- Closes the cable box on the side of an outdoor oil gauge and takes the cable. Datum: the box's flat land, on the centre of its 45 mm pocket.
- Land: 56.3 mm square, bare metal, four M4 threads on a 44 mm square.
- Gasket: 1.5 mm nitrile, to be squeezed about 20% however hard the screws are tightened.
- Inside: a 43 mm terminal block standing 10 mm high, with the cores of an 8 mm cable bending up to it.
- Gland: M20 x 1.5, pointing down, 6 mm of thread, 24 mm across flats, sealed by a 19 x 2 mm O-ring on a flat face.
- The cover must be earthed through its seat. IP55.
- 3,000 a year.

Die-cast A380 gives a thin, earthed shell in one piece, with a slide for the cable entry. The base is 56 mm square and 5 mm thick. On it stands a round cap, 50 mm across, with 2.5 mm walls and its top 33 mm above the base's underside, which leaves the block 1 mm all round and the cores about 20 mm above it.

Four feet, 7.5 mm across and 1.2 mm high, surround the screws and stop on the land. They fix the gasket's squeeze at 0.3 mm, and their bare metal carries the earth bond.

The entry is a 29 mm spout, which leaves 4.5 mm of metal round the M20 thread and a faced end wider than the O-ring's 23 mm. It ends 36 mm from the centre, 8 mm beyond the base, so the gland's hexagon turns clear of the box. Seen from the front, the corner screws' washers clear the spout by about 2.5 mm, so a driver reaches them.

The part in OpenSCAD (millimetres):

```openscad
// Terminal cover. The base's underside lies on z = 0, 1.2 above the box's land, on which the feet stand; the gland points along -y.

$fn = 192;

CLEAR_M4 = 4.5;
STOCK = 0.5;
DRAFT = 1.5;
SLOPE = tan(DRAFT);
SQUEEZE = 0.3;  // of the gasket
COVER_W = 56;
COVER_R = 5;
COVER_T = 5;
COVER_H = 33;
COVER_SCREWS = 44;
COVER_GASKET_T = 1.5;
FOOT_D = 7.5;
FOOT_H = COVER_GASKET_T - SQUEEZE;
CAP_D = 50;
CAP_WALL = 2.5;
CAP_DRAFT = 1;
CAP_FILLET = 0.8;
EDGE_R = 1.5;
SPOUT_D = 29;
SPOUT_L = 36;
SPOUT_AT = 15.5;
GLAND_M = 20;
eps = 0.01;

// Origin on the end face of the spout, z pointing out of it
module at_spout() {
    translate([0, -SPOUT_L, SPOUT_AT]) rotate([90, 0, 0]) children();
}

module at_corners() {
    for (x = [-1, 1], y = [-1, 1])
        translate([x * COVER_SCREWS / 2, y * COVER_SCREWS / 2, 0]) children();
}

// A cone whose top edge is rounded
module rounded_cone(r1, r2, h, r) {
    a = atan((r1 - r2) / h);
    rotate_extrude()
        hull() {
            polygon([[0, 0], [r1, 0], [0, h]]);
            translate([r2 + r * tan(a) - r / cos(a), h - r]) circle(r);
        }
}

module cover_room() {
    inside = CAP_D / 2 - CAP_WALL;
    roof = COVER_H - CAP_WALL;
    translate([0, 0, -STOCK])
        rounded_cone(inside, inside - roof * SLOPE, roof + STOCK, EDGE_R);
}

module base_plate() {
    h = COVER_T + STOCK;
    c = COVER_W / 2 - COVER_R;
    hull()
        for (x = [-c, c], y = [-c, c])
            translate([x, y, -STOCK])
                cylinder(r1 = COVER_R, r2 = COVER_R - h * SLOPE, h = h);
}

module cap() {
    slope = tan(CAP_DRAFT);
    rounded_cone(CAP_D / 2 + COVER_T * slope,
                 CAP_D / 2 - (COVER_H - COVER_T) * slope, COVER_H, EDGE_R);

    // fillet between the cap and the plate
    x = CAP_D / 2 - CAP_FILLET * slope + CAP_FILLET / cos(CAP_DRAFT);
    translate([0, 0, COVER_T])
        rotate_extrude()
            difference() {
                translate([CAP_D / 2 - 1, -1])
                    square([x - CAP_D / 2 + 1, CAP_FILLET + 1]);
                translate([x, CAP_FILLET]) circle(CAP_FILLET);
            }
}

module cover_casting() {
    difference() {
        union() {
            base_plate();
            cap();
            at_corners()
                translate([0, 0, -STOCK - FOOT_H])
                    cylinder(r1 = FOOT_D / 2 + STOCK - FOOT_H * tan(5),
                             r2 = FOOT_D / 2 + STOCK, h = FOOT_H + eps);
            at_spout()
                translate([0, 0, STOCK - SPOUT_L / 2])
                    rounded_cone(SPOUT_D / 2 + SPOUT_L / 2 * SLOPE, SPOUT_D / 2,
                                 SPOUT_L / 2, EDGE_R);
        }
        cover_room();
    }
}

difference() {
    cover_casting();

    // underside, milled around and across the feet
    difference() {
        translate([0, 0, -5]) cylinder(r = COVER_W, h = 5);
        at_corners()
            translate([0, 0, -FOOT_H]) cylinder(d = FOOT_D, h = FOOT_H + 1);
    }

    // screw holes
    at_corners()
        translate([0, 0, -FOOT_H - 1])
            cylinder(d = CLEAR_M4, h = FOOT_H + COVER_T + 2);

    // end face of the spout and gland hole
    at_spout() {
        cylinder(r = SPOUT_D, h = STOCK + 1);
        translate([0, 0, -SPOUT_L / 2])
            cylinder(d = GLAND_M, h = SPOUT_L / 2 + STOCK);
    }
}
```
